- A soft patch on the outside of a thigh band, at the inner side of the leg, where the other thigh brushes past at every step.
- The band is fabric, 90 mm high, with an outer radius of 74 mm.
- Angles round the band, from straight behind the thigh toward the inner side: a plastic saddle ends at 26°, and a hard front shell begins at 110°.
- It is sewn to the band and bends with it as the cuff is let out for a bigger leg.
- Rubbing, sweat, weekly wiping.
- 300 a year, one on each leg.

Between saddle and shell 84° of bare band are left. The pad covers 76° of them, from 29° to 105°, so that it touches neither hard edge when the band flexes. That is about 100 mm round the leg.

It is cloth-faced foam, cut flat from sheet and curved as it is sewn on: the cloth takes the rubbing, and a flat blank needs no mould. At 3 mm thick it bends easily to the 74 mm radius and adds little between the legs.

The height is 64 mm, which leaves 13 mm of band above and below for the seam. Corners of 12 mm radius keep the passing trouser leg from lifting them.

The part in build123d (millimetres):

```python
"""Band pad. A foam patch on the band, between the legs.

Z is the band's axis, and z = 0 its middle height. The pad is drawn from +X, which is 105° on the band, round to 29°.
"""

from build123d import *

CUFF_R = 70
BAND_T = 4
BAND_PAD = (76, 64, 3, 12)


def outline(points, radius=0, on=Plane.XY, inset=0, kind=Kind.ARC):
    """A polygon with rounded corners, as a sketch; a third value in a point is that corner's own radius."""
    flat = [p[:2] for p in points]
    area = sum(a[0] * b[1] - b[0] * a[1] for a, b in zip(flat, flat[1:] + flat[:1]))
    with BuildSketch(on) as sketch:
        Polygon(*(flat if area > 0 else flat[::-1]), align=None)
        for p in points:
            if r := p[2] if len(p) > 2 else radius:
                fillet(sketch.vertices().sort_by_distance((*p[:2], 0))[0], r)
        if inset:
            offset(amount=-inset, kind=kind)
    return sketch.sketch


BAND_R = CUFF_R + BAND_T

angle, height, thickness, corner = BAND_PAD
with BuildPart() as pad:
    section = [(BAND_R, -height / 2), (BAND_R + thickness, -height / 2), (BAND_R + thickness, height / 2), (BAND_R, height / 2)]
    revolve(outline(section, on=Plane.XZ), Axis.Z, angle)
    fillet([e for e in pad.edges() if abs(e.length - thickness) < 0.01], corner)

result = pad.part
```
